The front half of a robot's top needs a cover that sheds rain and gives a lidar a clear view. Measure x forward from the seam with the rear lid, and z from the flat top of the frame's bridge, on which the cover rests. The lidar, 86 mm across, stands at x = 125 on three M4 screws on a 56 mm circle, one of them straight ahead, with its cable in the middle. The screws come up from the bridge through a ring, 72 mm across and 31 mm high, that props the cover under the lidar. A stop button in a 22.5 mm hole at (125, 168) rises to z = 24.5, and the lid's hinges to z = 11. A light pole, 16 mm across, stands beside the roof at (68, −320) and rises to z = 571. The hinges' M5 studs pass at x = 36, y = ±151 and ±203. Below, the body ends in an upright lip with its top at z = −53; at the seam the lip's outer face stands at y = ±296, and each side runs in by 1.2° toward the front. The front reaches x = 222 in the middle and is bowed to a radius of 1000 mm, with corners of about 91 mm radius. Plan for 40 a year.

Nothing on the roof may stand in front of the lidar, and the stop button is the tallest thing there. I raise the lidar's seat to z = 34, which clears the button by 9.5 mm. That keeps level beams free. From the middle of the lidar's 56 mm high window, at z = 62, beams more than 12° below level still meet the button. The light pole hides a strip 2.8° wide, whatever the seat's height. Mask button and pole in the lidar's data, or the robot takes them for obstacles; behind them the lidar stays blind.

At 40 a year I vacuum-form the cover from 3 mm ABS and draw the lidar's base in the same sheet, so there is no joint for water. The base is 120 × 144 mm on top. Its sides slope by 20° and run into the roof with a 10 mm radius, so that the sheet isn't stretched thin at its foot.

The roof's own edge has a radius of 70 mm, which stiffens the sheet and lets water run off. It ends 9 mm below the lip's top and 7 mm outside it. That leaves a gap inside for a soft seal, 3.8 mm wide at the cover's edge and 2.5 mm at the lip's top.

Lidar and studs need only drilled holes, because the bridge below carries their loads, the lidar's through the ring. Bed lidar and hinges in sealant, or rain creeps in through the holes. The button clamps the sheet itself.

The model, in build123d:

```python
"""Roof. Here x is the brief's plus 95, and z the brief's plus 869."""

import functools
import math
from build123d import *

FRONT, REAR, LEFT, RIGHT = 1, -1, 1, -1
SIDES = (LEFT, RIGHT)
WALL = 3  # formed sheet
CLEAR = {3: 3.4, 4: 4.5, 5: 5.5, 6: 6.6, 8: 9}
SEAM_X, SEAM_GAP = 95, 1
HALF_W = 303
TAPER = 1.2  # the sides narrow from the seam toward both ends, as the body's do
CROWN = 1000  # radius of nose and tail in plan
EAVES_Z = 807
ROOF_Z = 872
ROOF_REACH, ROOF_CORNER_R, ROOF_EDGE_R = {FRONT: 229, REAR: 502}, {FRONT: 98, REAR: 88}, 70
MOUND_L, MOUND_W, MOUND_R, MOUND_Z, MOUND_DRAFT, MOUND_EDGE_R, MOUND_FOOT_R = 120, 144, 45, 903, 20, 8, 10
LIDAR_X = 220
LIDAR_BOLT_R, LIDAR_CABLE_D = 28, 16
STOP_AT, STOP_HOLE = (220, 168), 22.5
HINGE_Y = 177
HINGE_STUD_X = {FRONT: 36, REAR: 18}
HINGE_STUD_Y = 26


def ring_of(radius, count, start=0):
    return [(radius * math.cos(math.radians(start + 360 * k / count)), radius * math.sin(math.radians(start + 360 * k / count))) for k in range(count)]


LIDAR_SCREW_AT = ring_of(LIDAR_BOLT_R, 3)
CUT = Mode.SUBTRACT


def plan(z, end, reach, half, r, crown):
    """The outline of the front or rear half at height z: crowned end, round corners, sides that run 30 past the seam."""
    t = math.radians(TAPER)
    a = math.asin((half * math.cos(t) - r - (reach - crown) * math.sin(t)) / (crown - r)) - t
    s0, y0 = reach - crown + (crown - r) * math.cos(a), (crown - r) * math.sin(a)
    side = [(s0 + r * math.cos(b), y0 + r * math.sin(b)) for b in (a, (a + math.pi / 2 - t) / 2, math.pi / 2 - t)] + [(-30, half + 30 * math.tan(t))]
    left, right = ([Vector(SEAM_X + end * s, way * y, z) for s, y in side] for way in SIDES)
    arc, line = Edge.make_three_point_arc, Edge.make_line
    return Wire([arc(right[0], (SEAM_X + end * reach, 0, z), left[0]), arc(*left[:3]), line(left[2], left[3]), line(left[3], right[3]), line(right[3], right[2]), arc(*right[2::-1])])


@functools.cache
def roof_body(end, inset=0):
    """Half of the roof: a flat top with a full round edge, and a drafted skirt under the eaves."""
    r, wires = ROOF_EDGE_R - inset, []
    for k in range(-3, 13):
        a, below = math.radians(4 + 7.1 * max(k, 0)), math.radians(7.1) * r * max(-k, 0)
        d = ROOF_EDGE_R - r * math.cos(a) - below * math.sin(a)
        z = ROOF_Z - ROOF_EDGE_R + (r if k == 12 else r * math.sin(a) - below * math.cos(a))
        wires.append(plan(z, end, ROOF_REACH[end] - d, HALF_W - d, ROOF_CORNER_R[end] - d, CROWN - d))
    return Solid.make_loft(wires)


@functools.cache
def mound_body(inset=0):
    """The lidar's base on the roof."""
    shrink = inset * math.tan(math.radians(45 - MOUND_DRAFT / 2))
    depth, flare = 72, 72 * math.tan(math.radians(MOUND_DRAFT))
    with BuildPart() as mound:
        for z, grow in ((MOUND_Z - inset - depth, flare - shrink), (MOUND_Z - inset, -shrink)):
            with BuildSketch(Plane.XY.offset(z)):
                with Locations((LIDAR_X, 0)):
                    RectangleRounded(MOUND_L + 2 * grow, MOUND_W + 2 * grow, MOUND_R + grow)
        loft(ruled=True)
        fillet(mound.edges().group_by(Axis.Z)[-1], MOUND_EDGE_R - inset)
    return mound.part


HINGE_STUDS = {end: [(SEAM_X + end * HINGE_STUD_X[end], s * HINGE_Y + d * HINGE_STUD_Y) for s in SIDES for d in (1, -1)] for end in (FRONT, REAR)}


def half_of(end, low, high, gap=SEAM_GAP):
    """The room on one side of the seam, between two heights."""
    x = SEAM_X + end * gap / 2
    return Solid.make_box(600, 800, high - low, Plane((min(x, x + end * 600), -400, low)))


def roof_with_mound(inset=0):
    """The lidar's base blends into the roof."""
    with BuildPart() as roof:
        add(roof_body(FRONT, inset))
        add(mound_body(inset))
        foot = roof.edges().filter_by(lambda e: all(abs(v.Y) < MOUND_W and v.Z < ROOF_Z + 1 for v in e.vertices()) and e.center().Z > ROOF_Z - ROOF_EDGE_R / 2)
        fillet(foot.filter_by(lambda e: abs(e.center().X - LIDAR_X) < MOUND_L), MOUND_FOOT_R + inset)
    return roof.part


with BuildPart() as roof:
    add(roof_with_mound())
    add(roof_with_mound(WALL), mode=CUT)
    add(half_of(FRONT, EAVES_Z, MOUND_Z + 1), mode=Mode.INTERSECT)
    with Locations((LIDAR_X, 0, MOUND_Z)):
        Cylinder(LIDAR_CABLE_D / 2, 4 * WALL, mode=CUT)
        with Locations(*LIDAR_SCREW_AT):
            Cylinder(CLEAR[4] / 2, 4 * WALL, mode=CUT)
    with Locations((0, 0, ROOF_Z)):
        with Locations(STOP_AT):
            Cylinder(STOP_HOLE / 2, 4 * WALL, mode=CUT)
        with Locations(*HINGE_STUDS[FRONT]):
            Cylinder(CLEAR[5] / 2, 4 * WALL, mode=CUT)

result = roof.part
```
